A reception robot's shoulder is hidden in a white pod that turns with the arm. The pod has a front half, this part, and a back half that is screwed to the metalwork.

Datum: pitch axis where it leaves the chest; x outward to the robot's right, y rearward, z up.

- Chest side: plane x = 0, passed closely while turning 150 degrees.
- Shaft hub: 40 mm across, out to x 4. The finished pod is lowered over it.
- Fork: outer faces at y ±31, out to x 57.
- The arm, up to 74 mm wide, swings outward by 45 degrees about an axis at x 43.
- Back half: meets at y = 0. One M4 screw at x 22, z 42 comes from a socket 9.8 mm wide and 1.5 mm deep.
- A red cap is bonded over both halves, its lower edge near z 0, its underside 0.7 mm below the pod's skin.
- 100 N lean from above. Glossy white, unpainted; tools open straight. 400 a year.

The pod must cover a moving arm and still drop on from above, so it is a hood, open below. I mould this half in white ABS, 2.5 mm thick, 1.7 mm under the cap, and 2.2 mm on the flat outer side and on the chest side, where it runs 1.2 mm clear of the plane x = 0.

On that side, half of a slot 40.6 mm wide, round at the top and open downward, lets the hood slide over the 40 mm hub. On the outside, an arch 80 mm wide in the full pod gives the 74 mm arm 3 mm on each side as it lifts.

A single 9 mm boss with a brass M4 insert enters the back half's socket with 0.4 mm of play all round. Being round, it leaves the halves free to turn about the screw, so a fixture lines up the seam while the screw is tightened and the cap's glue sets. One screw is enough, because the cap is bonded across both halves. It sits in a recess 0.8 mm deep, which leaves 0.1 mm for glue. A line 1.4 mm wide runs below its edge.

The model, in build123d:

```python
"""Right pod front. The origin is the brief's, but x points to the robot's left here, so the pod lies at negative x."""

import math
from bisect import bisect
from functools import cache
from itertools import accumulate
from build123d import *

HUB_OUT = 4  # a hollow shaft's hub stands this far out of the chest
SHORT_FORK = 39
ROLL_OUT = HUB_OUT + SHORT_FORK
WALL = 2.5
DRAFT, SHUT = 0.7, 4  # degrees: on all that lies along a mould's pull, and on the edges of notches, where steel shuts on steel
SEAM = 0.4  # gap between two shells
RECESS = 0.8  # depth of panel lines and of the caps' seats
FAR, DEEP = 400, 170  # beyond every shell; beyond its crown
POD_GAP, POD_BACK = 1.2, 2.2  # to the chest's flat side; the pod's wall there
POD_ROWS = [(0, -78, 53, -59, 56, 2.1, 0), (20, -82, 60, -65, 60, 2.1, 0), (42, -84, 62, -68, 60, 2.1, 0), (66, -84, 58, -65, 56, 2.1, 0), (90, -80, 45, -57, 49, 2.1, 0), (112, -72, 23, -45, 40, 2.1, 0)]
LINE_W = 1.4
POD_SIDE, POD_ARCH = [(POD_GAP, -55), (68, -40), (107, 22), (107, 90), (POD_GAP, 90)], (80, 14, 24)  # the arm lifts through the arch: width, top, corner
POD_CAP_EDGE = [(8, -4), (25, 0), (48, 1), (74, -6)]
POD_CAP_SIDES, POD_LIP, POD_TIE = [(153, 88), (153, 110), (-2, 110)], 4.5, (22, 42)  # its outer and inner edge spread upward; a line runs so far under the cap; under it a screw joins the halves
SHEET = 3  # thickness of the fork's sheet
HUB_D = 40
SERVO_HORN = 28
POD_SCREWS = [(13, 15), (11, 25)]
CLEAR = {2.5: 2.9, 2.9: 3.2, 3: 3.4, 3.5: 3.9, 4: 4.5, 5: 5.5, 6: 6.6}  # clearance holes
CLEAR_WIDE = 5  # for M4 in large mouldings
FLOOR, BOSS_WALL, RIB = 3, 2, 1.2  # plastic under a shell screw's head; wall of bosses and towers; a rib at its tip
INSERT, WELL = (5, 8), 8.6  # brass insert M4; the well that its screw goes down
SOCKET = (1.5, 0.4)  # a front boss enters the rear tower: depth, play all round
X, Y, Z = Vector(1, 0, 0), Vector(0, 1, 0), Vector(0, 0, 1)
UPRIGHT = Plane((0, 0, 0), x_dir=Z, z_dir=Y)  # rows rise along z
ACROSS = Plane((0, 0, 0), x_dir=-X, z_dir=Y)  # rows run toward -x


def section(x, y0, y1, z0, z1, n, mid):
    """The closed outline across X at x: y0 to y1 wide at mid, z0 to z1 high. n (above, below): 2 is an ellipse, 3 is full."""
    y, half, points = (y0 + y1) / 2, (y1 - y0) / 2, []
    for way, high, power in ((1, z1 - mid, n[0]), (-1, z0 - mid, n[1])):
        turns = [k * math.pi / 400 for k in range(401)]
        fine = [Vector(x, y + way * half * math.copysign(abs(math.cos(t)) ** (2 / power), math.cos(t)), mid + high * abs(math.sin(t)) ** (2 / power)) for t in turns]
        run = [0, *accumulate((b - a).length for a, b in zip(fine, fine[1:]))]
        spots = [(bisect(run, s := run[-1] * k / 12) - 1, s) for k in range(12)]
        points += [fine[i] + (fine[i + 1] - fine[i]) * ((s - run[i]) / (run[i + 1] - run[i])) for i, s in spots]
    ends = [(points[k + 1] - points[k - 1]) / 2 for k in (6, 5)]  # it closes square, so that both sides are alike
    return Wire([Edge.make_spline(points[6:] + points[:6], ends, periodic=True, parameters=list(range(25)), scale=False)])


def rounded(s, depth, how):
    """Rows that close the end s over depth, as a "dome" or as a barrel about "y"."""
    x, y0, y1, z0, z1, n, mid = s
    y, out = (y0 + y1) / 2, []
    for f in (0.2, 0.3, 0.4, 0.5, 0.6, 0.7, 0.8, 0.87, 0.93, 0.97, 0.99, 1):
        fy = f if how == "dome" else 1
        out.append((x + depth * (1 - math.sqrt(1 - f * f)), y + (y0 - y) * fy, y + (y1 - y) * fy, mid + (z0 - mid) * f, mid + (z1 - mid) * f, n, mid))
    return out


def even(rows):
    """Rows at even steps, on curves that pass through the given ones and never overshoot them."""
    flat = [(*r[:5], *(r[5] if isinstance(r[5], tuple) else (r[5], r[5])), r[6]) for r in rows]
    steps = [math.hypot(b[0] - a[0], max(abs(v - u) for u, v in zip(a[1:5], b[1:5]))) for a, b in zip(flat, flat[1:])]
    rates = [[(v - u) / h for u, v in zip(a, b)] for a, b, h in zip(flat, flat[1:], steps)]
    slopes = [rates[0], *([2 * p * q / (p + q) if p * q > 0 else 0 for p, q in zip(a, b)] for a, b in zip(rates, rates[1:])), rates[-1]]
    out, count = [], min(2 * len(rows) - 1, 29)
    for i in range(count):
        s, k = i * sum(steps) / (count - 1), 0
        while k < len(steps) - 1 and s > steps[k]:
            s, k = s - steps[k], k + 1
        t, h = s / steps[k], steps[k]
        r = [(1 + 2 * t) * (1 - t) ** 2 * a + t * (1 - t) ** 2 * h * p + t * t * (3 - 2 * t) * b + t * t * (t - 1) * h * q for a, b, p, q in zip(flat[k], flat[k + 1], slopes[k], slopes[k + 1])]
        out.append((*r[:5], (r[5], r[6]), r[7]))
    return out


@cache
def lofted(rows, wall, start, end, past):
    near = [(rows[max(k - 1, 0)], rows[min(k + 1, len(rows) - 1)]) for k in range(len(rows))]
    rows = [(r[0], *(r[i] + wall * math.hypot(1, (b[i] - a[i]) / (b[0] - a[0])) * (1 if i % 2 else -1) for i in range(1, 5)), *r[5:]) for r, (a, b) in zip(rows, near)]
    for way, how, beyond in ((1, start, past[0]), (-1, end, past[1])):
        first, rest = (rows[0], rows[1:]) if way > 0 else (rows[-1], rows[-2::-1])
        first = (first[0] + way * (wall if how else -beyond * bool(wall)), *first[1:])
        rows = ((rounded(first, way * (how[0] - wall), how[1]) if how else [first]) + rest)[::way]
    return Solid.make_loft([section(*r) for r in even(rows)])


def body(rows, wall=0, start=None, end=None, past=(0.3, 0.3), at=UPRIGHT):
    """A smooth solid through rows. With wall, the same so much under its skin: it runs past each open end, or stops short of it if past is negative."""
    return lofted(tuple(rows), wall, start, end, past).moved(at.location)


def lean(depth, draft=DRAFT):
    return abs(depth) * math.tan(math.radians(draft))


def grown(runs, by):
    """The same closed outline, so much larger all round."""
    points = [Vector(p) for run in runs for p in run]
    sides = list(zip(points, points[1:] + points[:1]))
    turn = math.copysign(1, sum(a.cross(b).Z for a, b in sides))
    outs = [(b - a).normalized().cross(Z) * turn for a, b in sides]
    moved = iter(p + (m + n) * (by / (1 + m.dot(n))) for p, m, n in zip(points, outs[-1:] + outs, outs))
    return [[next(moved) for _ in run] for run in runs]


def swept(plane, outline, reach, draft, full):
    """outline(by, height) drawn along the plane's normal. With draft it is true at the height full, and narrows away from there."""
    if not draft:
        return Solid.extrude(Face(outline(0, reach[0])), Z * (reach[1] - reach[0])).moved(plane.location)
    heights = sorted({*reach, min(max(full, min(reach)), max(reach))})
    return Solid.make_loft([outline(-lean(height - full, draft), height) for height in heights], ruled=True).moved(plane.location)


def prism(plane, *runs, reach=(-FAR, FAR), draft=0, full=0, grow=0):
    """A bar through an outline on plane. Each run is a corner, or a list of points on a smooth curve; straight lines join them."""
    def outline(by, height):
        edges, lines = [], [[p + Z * height for p in run] for run in grown([run if isinstance(run, list) else [run] for run in runs], grow + by)]
        for run, following in zip(lines, lines[1:] + lines[:1]):
            edges += [Edge.make_spline(run)] if len(run) > 1 else []
            edges += [Edge.make_line(run[-1], following[0])]
        return Wire(edges)
    return swept(plane, outline, reach, draft, full)


def shifted(points, by):
    """The same curve, so much to its left."""
    ways = [(Vector(points[min(k + 1, len(points) - 1)]) - Vector(points[max(k - 1, 0)])).normalized() for k in range(len(points))]
    return [(x - by * w.Y, z + by * w.X) for (x, z), w in zip(points, ways)]


def stripe(plane, points, wide=LINE_W, reach=(-FAR, FAR)):
    """A bar through a narrow band along a curve on plane."""
    return prism(plane, shifted(points, wide / 2), shifted(points, -wide / 2)[::-1], reach=reach)


def block(x=(-FAR, FAR), y=(-FAR, FAR), z=(-FAR, 3 * FAR)):
    return Solid.make_box(*(abs(b - a) for a, b in (x, y, z)), Plane((min(x), min(y), min(z))))


def rods(way, d, start, end, spots):
    """Round bars along X, Y or Z from start to end, through spots given by the other two coordinates."""
    k = [X, Y, Z].index(way)
    return [Solid.make_cylinder(d / 2, abs(end - start), Plane((*spot[:k], min(start, end), *spot[k:]), z_dir=way)) for spot in spots]


def pins(way, d, start, end, spots, draft=DRAFT):
    """The same with draft: d across at start, wider toward end."""
    k, length = [X, Y, Z].index(way), end - start
    return [Solid.make_cone(d / 2, d / 2 + lean(length, draft), abs(length), Plane((*spot[:k], start, *spot[k:]), z_dir=way * math.copysign(1, length))) for spot in spots]


def fin(way, start, end, first, second, draft=DRAFT):
    """A rib along X, Y or Z: between these limits of the other two coordinates at start, thicker toward end."""
    plane, sign = ((Plane.YZ, 1), (Plane.XZ, -1), (Plane.XY, 1))[[X, Y, Z].index(way)]
    return prism(plane, *[(first[i], second[j]) for i, j in ((0, 0), (1, 0), (1, 1), (0, 1))], reach=(sign * start, sign * end), draft=-draft, full=sign * start)


def about(middle, wide):
    return middle - wide / 2, middle + wide / 2


def rooted(features, wall):
    """Bosses and ribs, which end inside the shell's wall."""
    with BuildPart(mode=Mode.PRIVATE) as roots:
        add(features)
        add(wall, mode=Mode.INTERSECT)
    return roots.part


def cored(way, d, face, straight, end, spots, room):
    """The holes of bosses: d across as far as a screw or insert grips, then with draft down to the wall."""
    step = face + math.copysign(straight, end - face)
    return [(hole + deep) & room for hole, deep in zip(rods(way, d, face, step, spots), pins(way, d, step, end, spots, -0.5))]


def rounded_outline(corners, plane=Plane.XY):
    """A sketch through corners (x, y, radius)."""
    with BuildSketch(plane) as sketch:
        with BuildLine():
            Polyline([c[:2] for c in corners], close=True)
        make_face()
        for x, y, r in corners:
            if r:
                fillet(sketch.vertices().sort_by_distance((x, y, 0))[0], r)
    return sketch.sketch


def shell_fixings(spots, face, way, wall, room):
    """Two shells meet at face: bosses with inserts in front enter the towers of the rear one, down which the screws go."""
    boss, (deep, play) = INSERT[0] + 2 * BOSS_WALL, SOCKET
    if way > 0:
        add(rooted(pins(Y, WELL + 2 * BOSS_WALL, face - deep, DEEP, spots), wall))
        add(pins(Y, boss + 2 * play, face, face - deep, spots, 8) + rods(Y, CLEAR_WIDE, face, DEEP, spots) + pins(Y, WELL, face + FLOOR, DEEP, spots), mode=Mode.SUBTRACT)
    else:
        add(rooted(pins(Y, boss, face, -DEEP, spots), wall))
        add(cored(Y, INSERT[0], face, INSERT[1], face - 75, spots, room), mode=Mode.SUBTRACT)


def pod_body(wall=0):
    return body(POD_ROWS, wall, at=ACROSS).mirror(Plane.YZ)


def pod_cap_outline(grow, draft=0):
    return prism(Plane.XZ, POD_CAP_EDGE, *POD_CAP_SIDES, reach=(-DEEP, DEEP), draft=draft, grow=grow)


def pod_hood(wall):
    """The pod from the front. Its room is open below."""
    (x0, z0), (x1, z1), (x2, z2), *top = POD_SIDE
    low = [(x0, z0 - 20), (x1 - 20 * (x2 - x1) / (z2 - z1), z1 - 20)] if wall else [(x0, z0), (x1, z1)]
    return prism(Plane.XZ, *low, (x2, z2), *top, reach=(-DEEP, DEEP), draft=DRAFT, grow=-wall * POD_BACK / WALL)


def pod_openings():
    """The arch, and the slot by which the pod drops over its hub."""
    (wide, top, corner), half = POD_ARCH, HUB_D / 2 + 0.3
    with BuildPart(mode=Mode.PRIVATE) as arch:
        extrude(rounded_outline([(-wide / 2, -100, 0), (-wide / 2, top - lean(wide / 2, SHUT), corner), (0, top, 0), (wide / 2, top - lean(wide / 2, SHUT), corner), (wide / 2, -100, 0)], Plane.YZ.offset(ROLL_OUT + 15)), amount=DEEP, dir=X)
    return [arch.part, rods(X, 2 * half, -DEEP, HUB_OUT + 2, [(0, 0)])[0] + block((-DEEP, HUB_OUT + 2), (-half, half), (-100, 0))]


POD_FIX = [(HUB_OUT + out, -down) for down, out in POD_SCREWS]


@cache
def pod_shell():
    with BuildPart() as pod:
        add(pod_body())
        add(pod_hood(0), mode=Mode.INTERSECT)
        for tool in (pod_cap_outline(0.3, -DRAFT), stripe(Plane.XZ, [(x, z - POD_LIP) for x, z in POD_CAP_EDGE])):
            add(tool.cut(pod_body(RECESS)), mode=Mode.SUBTRACT)
        add(pod_body(WALL) & pod_hood(WALL), mode=Mode.SUBTRACT)
        add(pod_openings(), mode=Mode.SUBTRACT)
    return pod.part


@cache
def pod_half(way):
    cheek, wall, (inner, outer) = SERVO_HORN + SHEET, pod_body(WALL - 1), POD_FIX
    web = fin(Y, cheek + 1, DEEP, (inner[0], outer[0]), about((inner[1] + outer[1]) / 2, 5.5))
    with BuildPart() as half:
        add(pod_shell())
        add(block(y=(way * SEAM / 2, way * FAR)), mode=Mode.INTERSECT)
        shell_fixings([POD_TIE], 0, way, wall, pod_body(WALL))
        if way > 0:  # towers on the fork's rear cheek, and a rib to the pod's back
            add(rooted([*pins(Y, 6.4 + 3, cheek, DEEP, POD_FIX), fin(Y, cheek + 1, DEEP, (HUB_OUT - 1, inner[0]), about(inner[1], RIB)), web], wall))
            add(rods(Y, CLEAR[3], cheek, DEEP, POD_FIX) + pins(Y, 6.4, cheek + FLOOR, DEEP, POD_FIX), mode=Mode.SUBTRACT)
    return half.part


def make_left_pod_front():
    return pod_half(-1)


result = mirror(make_left_pod_front(), Plane.YZ)
```
